A gas instrument ships clean, and each of its two KF16 flanges needs a dust closure that stays on in transit and that a fitter pulls off by hand, without tools. The flange is 30 mm in diameter with a 0.3 mm chamfer at its face; its rim is 3 mm thick from that face, and behind the rim the back slopes away at 15°. Instruments may stand at 50 mm pitch, so nothing should reach further than 25 mm from the flange's axis; there is no pressure on the closure, and we need 3,000 a year.

The closure has to hold on a plain rim and still come off by hand, so I use a soft cup that snaps over it. LDPE stretches enough for that and sheds no fibres.

The inside is 30 mm in diameter and touches the rim all round. Just behind the rim, a bead stands in by 0.2 mm a side. To pass the rim, or to come off the mould's core, it must stretch by 0.4 / 29.6, about 1.4%. That lets the cap be moulded without slides. Beyond the bead the mouth widens to 30.2 mm and guides the cap on.

The floor is 1 mm thick and the side about 1.2 mm, so the cup cools evenly. The outside tapers from 32.4 to 32.1 mm for release.

A tab 8 mm wide and 1 mm thick sticks out 4.3 mm at the open edge. Pulling there lifts the bead on one side first. Its tip is 20.5 mm from the axis, inside the 25 mm allowed.

The model, in build123d:

```python
"""Cap."""

from build123d import *

EDGE = 0.3
KF_D = 30
KF_RIM = 3
CAP_D = 32.4
CAP_H = 5.5
CAP_WALL = 1
TAB_W = 8
TAB_REACH = 20.5
BEAD = 0.2


def turn(*points, mode=Mode.ADD):
    """Revolves a half section of (diameter, z) points about z."""
    with BuildSketch(Plane.XZ) as half:
        Polygon([(d / 2, z) for d, z in points], align=None)
    revolve(half.sketch, Axis.Z, mode=mode)


def cap_hollow():
    """Half section of the room in a cap, with the bead that catches behind the flange's rim."""
    top = CAP_H - CAP_WALL
    return [(0, 0), (KF_D - 2 * EDGE, 0), (KF_D, EDGE), (KF_D, KF_RIM), (KF_D - 2 * BEAD, KF_RIM + 0.4), (KF_D + 0.2, top), (0, top)]


top = CAP_H - CAP_WALL
with BuildPart() as cap:
    turn((0, -CAP_WALL), (CAP_D - 0.3, -CAP_WALL), (CAP_D, top), (0, top))
    fillet(cap.edges().sort_by(Axis.Z)[0], 0.6)
    with BuildSketch(Plane.XY.offset(top)):
        with Locations((0, TAB_REACH / 2)):
            SlotOverall(TAB_REACH, TAB_W, rotation=90)
    extrude(amount=-CAP_WALL)
    turn(*cap_hollow(), mode=Mode.SUBTRACT)

result = cap.part
```
